Clamp a gearbox down onto a 1.6 mm circuit board, using four 1.7 x 6.5 mm self-tapping screws from below. They sit 12.2 mm either side of the gearbox's mid-plane and 3 mm ahead of and behind a common centre, which is our datum on the board's top face.

The gearbox is 18.8 mm wide and 22.4 mm high, with a flat top. A peg on its outer side, 4 mm across and 0.9 mm high, stands 11.2 mm up and 3 mm ahead of the datum; it must fix the gearbox fore and aft. Left and right gearboxes have their pegs on opposite sides, and one clamp must serve both.

Pupils push a wheel on with 60 N, across the gearbox at 11.2 mm height and 14.25 mm ahead of the datum, and lean 40 N on top. Stay within 18 mm of the mid-plane and 9 mm ahead of the datum. 40,000 a year.

The sideways push sets the shape. It tips the clamp about its far foot and lifts two screws with 60 x 11.2 / 26.5 = 25 N together. Each screw reaches 6.5 - 1.6 = 4.9 mm into the foot; less its point of about 1.4 mm, that leaves 3.5 mm of full thread, two diameters. A foot 3.4 mm high would hold the thread as well, but 4.9 - 3.4 = 1.5 mm of the point would stand out of it, between the gussets, where a pupil's finger can reach it from above. So the foot is 5.8 mm high, and the point ends 0.9 mm below its top, which also hides a screw that is a little long.

It is a bridge moulded in ABS, with 1.7 mm walls and 2.3 mm gussets at both ends that carry the push into the feet. The push comes ahead of the clamp, so it also turns the gearbox in its 16 mm length: the front end of one wall takes up to 60 x (14.25 + 8) / 16 = 83 N, and the rear end of the other 23 N. The feet stop 0.2 mm above the board, so tightening the screws squeezes the gearbox down.

A 4.2 mm window takes the peg. There are two windows in each wall, so the part fits left or right and either way round. Grooves through the feet let the peg pass as the saddle is lowered. Slides form the windows. The walls lean 0.6° for release, with 0.1 mm of play a side at the top. The top carries a raised pad with a honeycomb pattern.

CAD program (build123d, mm):

```python
"""Saddle."""

import math
from build123d import *

draft = 1
slim_draft = 0.6
box_h, box_w = 22.4, 18.8
inner_r = 0.3
peg_h = 0.9
run_play = 0.15
saddle_l = 16
saddle_wall, gusset_t, saddle_play = 1.7, 2.3, 0.1
saddle_half, foot_h = 14.3, 6  # high enough to hide the screws' points
saddle_nip = 0.2  # the feet stand this short, so that the screws squeeze the gearbox; drawn before they close the gap
gusset_knee, gusset_top, gusset_r = (13.1, 8.4), 12.1, 2
saddle_screw_x, saddle_screw_pitch = 12.2, 6
window_w, window_top = 4.2, 13.6
saddle_relief = (1.1, 0.35)  # at the foot and under the top
pad_h, pad_long, pad_wide = 1.4, (20.6, 10.8), (13.6, 13.6)
comb_pitch, comb_large, comb_small, comb_depth = 5.1, 3.8, 1.8, 1.6
saddle_screw_pilot = 1.3


def lean(height, angle=draft):
    return height * math.tan(math.radians(angle))


def both_sides(half):
    """An outline that is symmetric about its second axis, from its right half."""
    return half + [(-x, y) for x, y in reversed(half)]


ON_FACE = (Align.CENTER, Align.CENTER, Align.MIN)
saddle_in = box_w / 2 + saddle_play
saddle_top = box_h + saddle_wall
saddle_flank = saddle_in + saddle_wall + lean(box_h - foot_h, slim_draft)
saddle_screws = [(sx * saddle_screw_x, sy * saddle_screw_pitch / 2) for sx in (1, -1) for sy in (1, -1)]
saddle_room = both_sides([(saddle_in + lean(box_h, slim_draft), 0), (saddle_in, box_h)])


def saddle_reliefs():
    """Tapered chamfers on the walls' four inner edges, so that the core shuts off at a slope."""
    with BuildPart() as reliefs:
        for sx, sy in ((1, 1), (1, -1), (-1, 1), (-1, -1)):
            for (x, z), size in zip(saddle_room, saddle_relief):
                with BuildSketch(Plane.XY.offset(z)):
                    with Locations((sx * x, sy * (saddle_l / 2 - lean(z, slim_draft)))):
                        RegularPolygon(size, 4)
            loft()
    return reliefs.part


def saddle_window():
    """The two windows of the wall at +x; the outer wall's front one takes the gearbox's peg."""
    with BuildPart() as window:
        for y in (-saddle_screw_pitch / 2, saddle_screw_pitch / 2):
            with BuildSketch(Plane.YZ.offset(saddle_in - 0.5)):
                with Locations((y, (foot_h + window_top) / 2)):
                    Rectangle(window_w, window_top - foot_h)
            extrude(amount=2 * saddle_half, taper=-slim_draft)
    return window.part


def saddle_grooves():
    """They lead the peg through the feet."""
    with BuildPart() as grooves:
        with BuildSketch():
            with GridLocations(0, saddle_screw_pitch, 1, 2):
                Rectangle(box_w + 2 * (peg_h + run_play), window_w + 2 * lean(foot_h, slim_draft))
        extrude(amount=foot_h, taper=slim_draft)
    return grooves.part


with BuildPart() as saddle:
    with BuildSketch(Plane.XZ) as section:
        Polygon(*both_sides([(saddle_half, 0), (saddle_half - lean(foot_h), foot_h), gusset_knee, (gusset_top, saddle_top)]), align=None)
        fillet(section.vertices().group_by(Axis.Y)[-1], gusset_r)
        fillet([v for v in section.vertices() if abs(v.Y - gusset_knee[1]) < 0.01], 2 * gusset_r)
        Polygon(*saddle_room, align=None, mode=Mode.SUBTRACT)
        fillet([v for v in section.vertices() if abs(v.Y - box_h) < 0.01 and abs(v.X) < saddle_in + 0.01], inner_r)
    extrude(amount=saddle_l, both=True)
    with BuildSketch():
        Rectangle(4 * saddle_half, saddle_l)
    extrude(amount=saddle_top, taper=slim_draft, mode=Mode.INTERSECT)
    with BuildSketch(Plane.XY.offset(foot_h)):
        with GridLocations(2 * saddle_flank + saddle_half, 0, 2, 1):
            Rectangle(saddle_half, saddle_l - 2 * gusset_t)
    extrude(amount=saddle_top, taper=-slim_draft, mode=Mode.SUBTRACT)
    # Honeycomb pad
    with BuildSketch(Plane.XY.offset(saddle_top - 0.5)):
        RectangleRounded(*pad_long, 0.8)
        RectangleRounded(*pad_wide, 0.8)
    extrude(amount=pad_h + 0.5)
    with BuildSketch(Plane.XY.offset(saddle_top + pad_h)):
        with GridLocations(comb_pitch, comb_pitch, 4, 2):
            Circle(comb_large / 2)
        with GridLocations(comb_pitch, comb_pitch, 3, 3):
            Circle(comb_small / 2)
    extrude(amount=-comb_depth, taper=draft, mode=Mode.SUBTRACT)
    with PolarLocations(0, 2):
        add(saddle_window(), mode=Mode.SUBTRACT)
    add([saddle_reliefs(), saddle_grooves()], mode=Mode.SUBTRACT)
    with Locations(*saddle_screws):
        Cylinder(saddle_screw_pilot / 2, foot_h, align=ON_FACE, mode=Mode.SUBTRACT)
    split(bisect_by=Plane.XY.offset(saddle_nip))

result = saddle.part
```
